- A medical cart has two locking castors on each side. This part turns both locks from one pedal at the rear.
- Datum: front castor's axis, x = 0, forward positive. The rear castor is at x = -600.
- Each castor has a cam with a hexagon hole, 11.1 mm across flats, in a stem 32 mm across. Locking takes 30° of turn.
- A 6 mm thick lug with a 13 mm round hole carries the part from x = -735 to -729, and has to hold it lengthwise.
- The pedal, 38 mm long and 140 mm wide, is welded on top from x = -792 to -754.
- A foot gives up to 300 N at the pedal's end, 70 mm off the axis.
- Quantity: 100 a year.

The cams call for an 11 mm hexagon, so I take drawn hexagon bar and saw it to 822 mm. It reaches from the pedal's outer edge to 14 mm beyond the front castor's stem.

The foot's torque is 300 x 0.07 = 21 N m. If the front castor took all of it, the bar would twist about 7° over 773 mm. The stroke has no room for that: with the pedal at 30° the front cam has turned only 23°, and may not lock. The pedal then has to go on to 37°, which takes the rear cam about 5° past its own 30°. Before the rod is made, the castor's data must show that the cam allows this.

To hold the rod lengthwise I put a cross pin on each side of the lug, at x = -737 and -727, with 0.5 mm of play. Collars would need screws that can work loose. The holes are reamed to 2.98 mm so that 3 mm dowels stay by their press fit. They also make the weakest section: about 105 MPa in shear from the torque, before bending and the notch effect. S355 yields in shear near 205 MPa, so I choose it over plain S235.

The part in OpenSCAD (millimetres):

```openscad
// Brake rod. Here x = 0 lies 20 mm ahead of the front castor's axis: add 20 to get the brief's x.

$fn = 96;

ROD_AF = 11;
ROD_X = [-812, 10];
ROD_LUG_X = -755;
TAB_T = 6;
eps = 0.01;

// A hole down from the current place.
module bore(d, depth) {
    translate([0, 0, -depth - eps])
        cylinder(d = d, h = depth + 2 * eps);
}

// Across a brake rod, with a flat on top.
module hexagon(flats) {
    circle(r = flats / sqrt(3), $fn = 6);
}

ROD_PINS = [ROD_LUG_X - 2, ROD_LUG_X + TAB_T + 2];

module brake_rod() {
    difference() {
        translate([ROD_X[0], 0, 0])
            rotate([90, 0, 90])
                linear_extrude(height = ROD_X[1] - ROD_X[0])
                    hexagon(ROD_AF);
        for (x = ROD_PINS)
            translate([x, 0, ROD_AF / 2])
                bore(2.98, ROD_AF);  // a cross pin on each side of the lug
    }
}

brake_rod();
```
